On a small model helicopter, the outer ring of the swashplate must rise and tilt but not turn with the rotor. A pin sticks out behind it with a 3.2 mm brass bush, and we need the part that holds this bush sideways. Measured from the mast's axis and from the line of two screw holes in the frame, the bush crosses a plane 23 mm behind the mast, and its centre travels from 5 to 21.8 mm above the screws. The pin tilts up to 11° each way.

The screw holes lie 11 and 17 mm behind the mast and take 1.7 mm tapping screws, from the left, into an upright web whose left face is 1 mm left of the mast's centre plane. From 21 mm behind the mast the web's top edge is at most 1.7 mm above the screws. A shelf crosses the frame 2.8 mm below them, and a 4.6 mm round boss stands out from the web 25.5 mm behind the mast and 1.3 mm below them. Side load reaches about 5 N if the servos stall. It runs dry and outdoors; 3,000 a year.

The bush needs a straight upright track that gives little side play and can't let it escape. I make that a slot closed at both ends, so its two legs support each other at the top. It is 3.4 mm wide for the 3.2 mm bush and 20.7 mm long, which just takes the 16.8 mm of travel plus the tilted bush.

The slot stands across the frame and the screws go into a web that runs lengthwise, so the part is an L: a 2.2 mm upright plate and a 1.8 mm foot on the web's left face. A 2 mm gusset ties them together beside the slot, 0.2 mm clear of its edge. The plate tapers from 9 mm wide at the foot to 6.4 mm at the top, because bending is greatest low down.

Glass-filled nylon is stiff enough for 5 N, and injection moulding gives the whole shape in one piece. The tool opens across the frame and parts in the plane of the gusset's face beside the slot; a slide forms the slot. The plate's broad faces lie along that opening. Parallel faces would lack the 0.5° that they need to leave the tool cleanly, so each slopes by 0.6° from the parting plane outward. The plate is 2.2 mm thick at that plane, and the slope takes 0.07 mm off each face at its right edge and 0.03 mm at its left.

CAD program (FreeCAD, mm):

```python
"""Swashplate guide. The mast is the z axis, +x points to the tail and -y to the left; the line of the two screws is at z = 124.3."""

import math

import FreeCAD as App
import Part
from FreeCAD import Vector

draft = 0.6  # degrees, on the plate's broad faces
small_clear = 2
web_t = 2
guide_screws = [(11, 124.3), (17, 124.3)]
guide_x, guide_t, guide_top, guide_slot_z, guide_slot_w, guide_w = 23, 2.2, 149, (127.3, 148), 3.4, 7.4  # its slot, closed at both ends
guide_low, guide_gusset_y = 126.2, -1.9


def rounded(points, radius):
    """A block across the plate with this outline in (y, z), its corners rounded."""
    outline = Part.makePolygon([Vector(guide_x - guide_t, y, z) for y, z in points + points[:1]])
    block = Part.Face(outline).extrude(Vector(2 * guide_t, 0, 0))
    corners = [e for e in block.Edges if e.BoundBox.XLength > guide_t]
    return block.makeFillet(radius, corners)


def side_outline(points, y):
    """A closed outline in (x, z) at this y."""
    return Part.makePolygon([Vector(x, y, z) for x, z in points + points[:1]])


def guide_slot():
    x, r = guide_x - guide_t, guide_slot_w / 2
    bottom, top = guide_slot_z
    a, b = Vector(x, r, top - r), Vector(x, -r, top - r)
    c, d = Vector(x, -r, bottom + r), Vector(x, r, bottom + r)
    slot = Part.Wire([
        Part.Arc(a, Vector(x, 0, top), b).toShape(),
        Part.LineSegment(b, c).toShape(),
        Part.Arc(c, Vector(x, 0, bottom), d).toShape(),
        Part.LineSegment(d, a).toShape(),
    ])
    return Part.Face(slot).extrude(Vector(2 * guide_t, 0, 0))


def plate_section(distance):
    """The plate's thickness, at this distance in y from the parting plane."""
    inset = abs(distance) * math.tan(math.radians(draft))
    x0, x1 = guide_x - guide_t / 2 + inset, guide_x + guide_t / 2 - inset
    z0, z1 = guide_low - 1 + inset, guide_top + 1 - inset
    return side_outline([(x0, z0), (x1, z0), (x1, z1), (x0, z1)], guide_gusset_y + distance)


foot_z = guide_screws[0][1]

# the plate; the tool parts in the plane y = guide_gusset_y
plate = Part.makeLoft([plate_section(-guide_w), plate_section(0), plate_section(guide_w)], True, True)
outline = rounded([(-guide_w / 2 - 0.8, guide_low), (guide_w / 2 + 0.8, guide_low), (guide_w / 2 - 0.5, guide_top), (0.5 - guide_w / 2, guide_top)], 0.8)
plate = plate.common(outline.cut(guide_slot()))

# foot, on the left of the web
foot = Part.Face(side_outline([(guide_screws[0][0] - 2.5, foot_z - 2.4), (guide_x - 0.2, foot_z - 2.4), (guide_x - 0.2, foot_z + 2.4),
                               (guide_screws[0][0] - 2.5, foot_z + 2.4)], -web_t / 2)).extrude(Vector(0, -1.8, 0))
for x, z in guide_screws:
    foot = foot.cut(Part.makeCylinder(small_clear / 2, 3.8, Vector(x, 1 - web_t / 2, z), Vector(0, -1, 0)))

# gusset, beside the slot
gusset = Part.Face(side_outline([(20, foot_z - 1), (guide_x - 0.2, foot_z - 1), (guide_x - 0.2, 133), (20, foot_z + 2.4)],
                                guide_gusset_y)).extrude(Vector(0, -2, 0))

result = plate.multiFuse([foot, gusset]).removeSplitter()
Part.show(result)
```
